Each of a robot's six joints is set to zero with a probe. Its 3 mm feeler crosses the joint and drops into a V-notch on the next link. A small guide stays in the housing and leads the feeler.

Requirements:
- Seat: an M8 thread, 13 mm long, at the bottom of a spot-drilled cone 16 mm wide. The hole goes on through the housing.
- The notch lies 16 to 89 mm beyond the seat, so the feeler must not tilt.
- It is fitted and removed with an ordinary spanner, and parts of it may stand above the seat. At the shoulder the seat lies at the bottom of a pocket between ribs, up to 50 mm wide and about 170 mm deep, with a wall 10 mm from the guide's axis. At the base joint it lies in a niche 32 mm wide beside the motor, and behind the wrist in a slanting bore, 16 mm wide, in which the head is half sunk.
- There is no load except the spanner's and the feeler's touch.
- Splashes and weld dust.
- 9,000 a year.

Nine thousand small turned parts with a fine bore suggest free-cutting steel, 11SMnPb30, blackened against rust.

Guiding is the whole job. The 3 mm bore is reamed through the full 31 mm, about ten times its diameter, so the feeler stays straight on its way to the notch. Left open between zeroings, though, the bore lets in splashes and weld dust, which can clog it and foul the notch. So each guide gets a silicone plug for a 3 mm hole. It is pushed in once the guide is tight and pulled out for the probe, at the shoulder with long-reach pliers.

The shank is 11 mm long, 8 mm of it M8 thread. A relief groove, 6 mm across and 3 mm wide, lets the thread run out, so that the head comes down on its cone. The wall there is (6 − 3) / 2 = 1.5 mm, enough for hand tightening.

The head is 14 mm across, inside the 16 mm cone, and 20 mm high. Its top 7 mm is a hexagon, 10 mm across flats, for a socket spanner.

Two flats, 11 mm apart, are simpler but fail at the shoulder. They need an open-ended spanner, about 130 mm long, and the pocket leaves it some 60 mm. Nor can it swing in the niche at the base joint or in the slanting bore behind the wrist. A socket doesn't go on either: one for 11 mm is 12.7 mm across its corners, and the head is 14 mm. The hexagon is 10 / cos 30° = 11.5 mm across its corners, so it is cut from the same round head. A 10 mm socket with quarter-inch drive, about 15 mm in outside diameter, goes over it at every seat, even in the 16 mm bore, and at the shoulder and the base joint on a long extension.

The model, in build123d:

```python
"""Gauge cartridge."""

import math
from collections import namedtuple
from build123d import *

LEAD_IN = 0.5
PITCH = {3: 0.5, 4: 0.7, 5: 0.8, 6: 1, 8: 1.25, 10: 1.5, 12: 1.75, 16: 2, 20: 2.5}
FEELER_D = 3
X = Vector(1, 0, 0)
Z = Vector(0, 0, 1)
CUT = Mode.SUBTRACT
Hole = namedtuple("Hole", "at along d depth thread length pitch ream sink", defaults=(0, 0, 0, False, 0))


def along_z(z=0, x=0, y=0):
    return Plane((x, y, z), X, Z)


def outline(points, plane=Plane.XY):
    """A face inside corners (u, v) or (u, v, radius)."""
    corners = []
    for before, here, after in zip(points[-1:] + points[:-1], points, points[1:] + points[:1]):
        p = Vector(*here[:2])
        if len(here) == 2:
            corners.append([p])
            continue
        a, b = (Vector(*before[:2]) - p).normalized(), (Vector(*after[:2]) - p).normalized()
        half = math.acos(a.dot(b)) / 2
        reach = here[2] / math.tan(half)
        corners.append([p + a * reach, p + (a + b).normalized() * here[2] * (1 / math.sin(half) - 1), p + b * reach])
    edges = []
    for corner, following in zip(corners, corners[1:] + corners[:1]):
        if len(corner) == 3:
            edges.append(Edge.make_three_point_arc(*corner))
        if (following[0] - corner[-1]).length > 1e-6:
            edges.append(Edge.make_line(corner[-1], following[0]))
    return plane * Face(Wire(edges))


def turn(profile, plane=Plane.XY, mode=Mode.ADD):
    """Revolves a profile (radius, height) about the plane's normal."""
    revolve(outline(profile, Plane(plane.origin, plane.x_dir, -plane.y_dir)), Axis(plane.origin, plane.z_dir), mode=mode)


def rod(d, start, end, plane=Plane.XY, mode=Mode.ADD, bore=0):
    turn([(bore / 2, start), (d / 2, start), (d / 2, end), (bore / 2, end)], plane, mode)


def plain(places, d, depth, ream=False, sink=0):
    return [Hole(p.origin, -p.z_dir, d, depth, ream=ream, sink=sink) for p in places]


def drill(holes):
    """Drilled holes with their points; threads at the major diameter."""
    tools = []
    for h in holes:
        mouth = [(h.thread / 2, -2), (h.thread / 2, h.length), (h.d / 2, h.length)] if h.thread else [(h.d / 2, -2)]
        if h.sink:
            mouth = [(h.sink / 2, -2), (h.sink / 2, 0), (h.d / 2, (h.sink - h.d) / 2)]
        tools.append(Plane(h.at, z_dir=h.along) * Solid.revolve(outline([(0, -2), *mouth, (h.d / 2, h.depth), (0, h.depth + 0.3 * h.d)], Plane.XZ), 360, Axis.Z))
    for size in {(h.d, tuple(h.along)) for h in holes}:
        add([tool for tool, h in zip(tools, holes) if (h.d, tuple(h.along)) == size], mode=CUT)


def stepped(steps, start, side=1):
    """A shaft's outline through (diameter, end) steps with a lead-in on each edge; side -1 gives a bore's."""
    points = []
    for k, (d, end) in enumerate(steps):
        r, edge = d / 2, d / 2 - side * LEAD_IN
        points += [(edge, start), (r, start + LEAD_IN)] if k == 0 or side * (d - steps[k - 1][0]) > 0 else [(r, start)]
        points += [(r, end - LEAD_IN), (edge, end)] if k == len(steps) - 1 or side * (d - steps[k + 1][0]) > 0 else [(r, end)]
        start = end
    return points


def closed(outside, inside=None):
    """The section between an outline and a bore, or the axis."""
    return outside + (inside or [(0, outside[0][1]), (0, outside[-1][1])])[::-1]


def thread_relief(m, pitch):
    """Diameter and width, after DIN 76."""
    return m - 1.6 * pitch, round(2.5 * pitch)


GAUGE_M, GAUGE_SHANK, GAUGE_D, GAUGE_HIGH, GAUGE_ACROSS, GAUGE_FLAT = 8, 11, 14, 20, 10, 7  # the hexagon's socket passes a 16 mm bore
GAUGE_ROOT, GAUGE_RELIEF = thread_relief(GAUGE_M, PITCH[GAUGE_M])
GAUGE = stepped([(GAUGE_M, 0), (GAUGE_D, GAUGE_HIGH)], -GAUGE_SHANK)
GAUGE_BORE = plain([along_z(GAUGE_HIGH)], FEELER_D, GAUGE_HIGH + GAUGE_SHANK + 1, ream=True)  # a silicone plug closes it between zeroings

with BuildPart() as stud:
    turn(closed(GAUGE))
    rod(GAUGE_M + 1, -GAUGE_RELIEF, 0, mode=CUT, bore=GAUGE_ROOT)
    with BuildSketch(along_z(GAUGE_HIGH)):
        Circle(GAUGE_D)
        RegularPolygon(GAUGE_ACROSS / 2, 6, major_radius=False, mode=CUT)
    extrude(amount=-GAUGE_FLAT, mode=CUT)
    drill(GAUGE_BORE)

result = stud.part
```
